- Output shaft of the motor that tilts a drone's camera.
- Datum: the motor unit's mounting face; plus is into the motor (mm).
- Two 8 x 19 x 6 bearings at +1.5 to +7.5 and +12 to +18; inner rings are 11.5 across. A 0.6 wave washer and an 0.8 circlip (groove 7.6 x 0.9) must preload them from the outer end.
- The rotor has a 10 mm bore with a flat and sits at +19 to +20.3.
- An encoder hub, 8 mm bore, sits at -0.3 to -10.
- The camera frame has an 8 mm bore from -11 to -20, with an M3 set screw at -17.5.
- Eight thin wires pass along the axis, through liners 5 mm outside at both ends.
- Torque peaks at 0.5 N m; a hard landing adds 20 N sideways at the frame.
- Outdoors. 200 a year.

Bearings, encoder and frame all want 8 mm, and the wires want 5 mm through the middle, so the wall is only 1.5 mm. Stainless 420 keeps that wall, the circlip groove and the flats sound, and does not need plating on the bearing seats.

The stem is 7.97 mm, so the rings slide on from one end. A 14 mm flange forms the stop. Its face is relieved to 11 mm, so it touches only the inner ring. The rotor seats on its other side, on a 9.97 mm head with a flat. The groove starts at +0.1, which leaves exactly the washer's 0.6 mm between clip and bearing.

The set screw bears on a flat 0.5 mm deep that stops 0.9 mm short of the end, so a loose screw still cannot slide off. At the groove, 0.5 N m gives about 7 MPa of shear, and the 20 N about 9 MPa of bending. The shaft is turned and drilled through from bar, and both flats are milled afterwards.

The model, in CadQuery:

```python
"""Tilt shaft."""

import cadquery as cq

LEAD_IN = 0.3
TOWER_H = 18
ROTOR_Z = 19
SHAFT_D, SHAFT_BORE, SHAFT_HEAD, SHAFT_FLANGE, SHAFT_TOP, FLAT, FLAT_L = 8, 5, 10, 14, 20.3, 0.5, 8
SHAFT_PLAY, FLAT_RIM = 0.03, 0.9  # the rim beyond the flat keeps the set screw from sliding off
BEARING_698 = (8, 19, 6, 11.5)
BEARING_LIP = 1.5
WAVE_T, CLIP_T, CLIP_GROOVE = 0.6, 0.8, (7.6, 0.9)  # a wave washer on a DIN 471 circlip preloads the bearings
CLIP_Z = BEARING_LIP - WAVE_T - CLIP_T
TILT_FACE_X = 74
CRADLE_RIGHT = 59
SIDE_T = 5

TILT_SHAFT = TILT_FACE_X - CRADLE_RIGHT + SIDE_T
length = TILT_SHAFT

r, head, land, flange = (SHAFT_D - SHAFT_PLAY) / 2, (SHAFT_HEAD - SHAFT_PLAY) / 2, BEARING_698[3] / 2 - 0.25, SHAFT_FLANGE / 2
floor, wide = CLIP_GROOVE[0] / 2, CLIP_GROOVE[1]

shaft = (
    cq.Workplane("XZ")
    .polyline([
        (0, -length), (r - LEAD_IN, -length), (r, LEAD_IN - length),
        (r, CLIP_Z), (floor, CLIP_Z), (floor, CLIP_Z + wide), (r, CLIP_Z + wide),
        (r, TOWER_H), (land, TOWER_H), (land, TOWER_H + 0.3), (flange, TOWER_H + 0.3),
        (flange, ROTOR_Z), (head, ROTOR_Z), (head, SHAFT_TOP), (0, SHAFT_TOP),
    ])
    .close()
    .revolve(360, (0, 0), (0, 1))
)

shaft_flat = (
    cq.Workplane("XY", origin=(SHAFT_D / 2 - FLAT, -r, FLAT_RIM - length))
    .box(SHAFT_D / 2 + FLAT, 2 * r, FLAT_L - FLAT_RIM, centered=False)
)
head_flat = (
    cq.Workplane("XY", origin=(SHAFT_HEAD / 2 - FLAT, -r, ROTOR_Z))
    .box(SHAFT_D - SHAFT_HEAD / 2 + FLAT, 2 * r, SHAFT_TOP - ROTOR_Z, centered=False)
)
bore = (
    cq.Workplane("XY", origin=(0, 0, -length))
    .circle(SHAFT_BORE / 2)
    .extrude(length + SHAFT_TOP)
)

result = shaft.cut(shaft_flat).cut(head_flat).cut(bore)
```
